On a robot's carriage a shock absorber ends the sideways stroke, and this part holds it beside the arm's clamp. The clamp offers a flat ear with two M5 threads; take the lower one as datum. The other thread is 19 mm above it, and the tip of a clamping M5 screw may stand out 9.5 mm above it. The ear reaches 7 mm outward, 7 mm down and 26 mm up, and ends at a wall 7 mm inward. The absorber, M14 x 1.5 with an 18 mm lock nut, lies square to the ear, 16 mm outward and 26 mm up. Each stop presses it toward the ear with 250 N. One robot needs one, so 200 a year.

The absorber's axis lies 9 mm outside the ear, so the part is a small flat bracket. I laser cut it from 6.35 mm S235, then drill and tap it in a jig and zinc plate it.

A foot 13 mm wide lies on the ear, 1 mm clear of the wall and of the ear's lower end. The head widens to 34 mm and is 23 mm high, which gives the lock nut's corners a full seat. At the ear's edge 250 N x 9 mm bends a section of 23 x 6.35 mm: 15 MPa. The thickness is there for the thread, which gets about four turns of M14 x 1.5, held by the nut.

Three 5.5 mm holes stand in a row. The outer two take the fixing screws, and the middle one clears the clamping screw's tip, which would otherwise hold the plate off the ear.

CAD program (build123d, mm):

```python
"""Product kick plate. It lies on the ear with x = 0; y runs inward and z up. The datum, the ear's lower thread, is at y = -57, z = 24."""

import math
from collections import namedtuple
from build123d import *

X = Vector(1, 0, 0)
CUT = Mode.SUBTRACT
PLATE = 6.35
LEAD_IN = 0.5
POINT = 140  # the drills' point angle
COARSE = {3: 0.5, 4: 0.7, 5: 0.8, 6: 1, 8: 1.25, 10: 1.5, 12: 1.75, 16: 2}
CLEAR = {3: 3.4, 4: 4.5, 5: 5.5, 6: 6.6, 8: 9, 10: 11, 16: 17}
NOSE, ABSORBER, FINE = 20, 14, 1.5  # M20 x 1.5 on the kick cylinders, M14 x 1.5 on the absorbers
SWING_Z = 640
RUNNER_CYLINDER = (-68, 79)
KICK_ABSORBER = (-73, 50)
CARRIAGE_Z = 617
CARRIAGE_H = 40
CLAMP_H = 33
CLAMP_Z = CARRIAGE_Z + CARRIAGE_H
EAR_Y = (-57, 69)
EAR_Z = (7, 26)
CYLINDER_Y = -35
Drilling = namedtuple("Drilling", "kind at way d depth through pitch floor")


def plain(at, way, d, depth, through=True):
    """A drilled hole; way points into the metal."""
    return Drilling("plain", Vector(at), way, d, depth, through, 0, depth)


def tapped(at, way, d, depth, through=False, pitch=None, floor=None):
    """A thread; a blind one is drilled three pitches deeper, or ends in a flat floor."""
    pitch = pitch or COARSE[d]
    return Drilling("socket" if floor else "tapped", Vector(at), way, d, depth, through, pitch, floor or depth + 3 * pitch * (not through))


def core_size(hole):
    return round(hole.d - hole.pitch + 0.01, 1)


def drill(*holes):
    """Cuts these holes in the part that is being built."""
    for h in holes:
        r, core, tip = h.d / 2, core_size(h) / 2, math.tan(math.radians(90 - POINT / 2))
        wall = [(r + LEAD_IN, 0), (r, LEAD_IN)] if h.kind == "fitted" else [(r, 0)]
        wall.append((r, h.depth))
        if h.floor > h.depth:
            wall += [(core, h.depth), (core, h.floor)]
        pointed = h.kind in ("plain", "tapped") and not h.through
        wall.append((0, h.floor + pointed * wall[-1][0] * tip))
        turn([(0, 0), *wall], Plane(h.at, z_dir=h.way), CUT)


def outline(points):
    """A closed sketch through points (u, v) or (u, v, corner radius)."""
    flat = [p[:2] for p in points]
    if sum(a[0] * b[1] - a[1] * b[0] for a, b in zip(flat, flat[1:] + flat[:1])) < 0:
        flat.reverse()
    with BuildSketch() as sketch:
        Polygon(*flat, align=None)
        for u, v, *radius in points:
            if radius and radius[0]:
                fillet(sketch.vertices().sort_by_distance((u, v, 0))[0], radius[0])
    return sketch.sketch


def pad(plane, points, start, end, mode=Mode.ADD, draft=0):
    """Extrudes an outline along the plane's normal."""
    face = plane.offset(start) * outline(points).face()
    if end < start:
        face = -face
    extrude(face, abs(end - start), taper=draft, mode=mode)


def turn(profile, plane=Plane.XY, mode=Mode.ADD):
    """Revolves (radius, height) points about the plane's normal."""
    revolve(plane * (Plane.XZ * outline(profile)), Axis(plane.origin, plane.z_dir), mode=mode)


cylinder = False

(ay, az), (cy, cz), inner, low = KICK_ABSORBER, RUNNER_CYLINDER, CYLINDER_Y - 16, CLAMP_Z - SWING_Z + 1
head = [(cy + 16, cz + 16, 12), (cy - 17, cz + 16, 12)] if cylinder else [(inner, az + 12, 4), (ay - 12, az + 12, 8)]
with BuildPart() as part:
    pad(Plane.YZ, [(EAR_Y[0] - 7, low, 2), (inner, low, 2), *head, (ay - 12, az - 11, 6), (EAR_Y[0] - 7, az - 11, 3)], 0, PLATE)
    drill(tapped((PLATE, ay, az), -X, ABSORBER, PLATE, True, FINE),
          *[plain((PLATE, EAR_Y[0], CLAMP_Z - SWING_Z + z), -X, CLEAR[5], PLATE) for z in (*EAR_Z, CLAMP_H / 2)])
    if cylinder:
        drill(plain((PLATE, cy, cz), -X, NOSE + 0.5, PLATE))

result = part.part
```
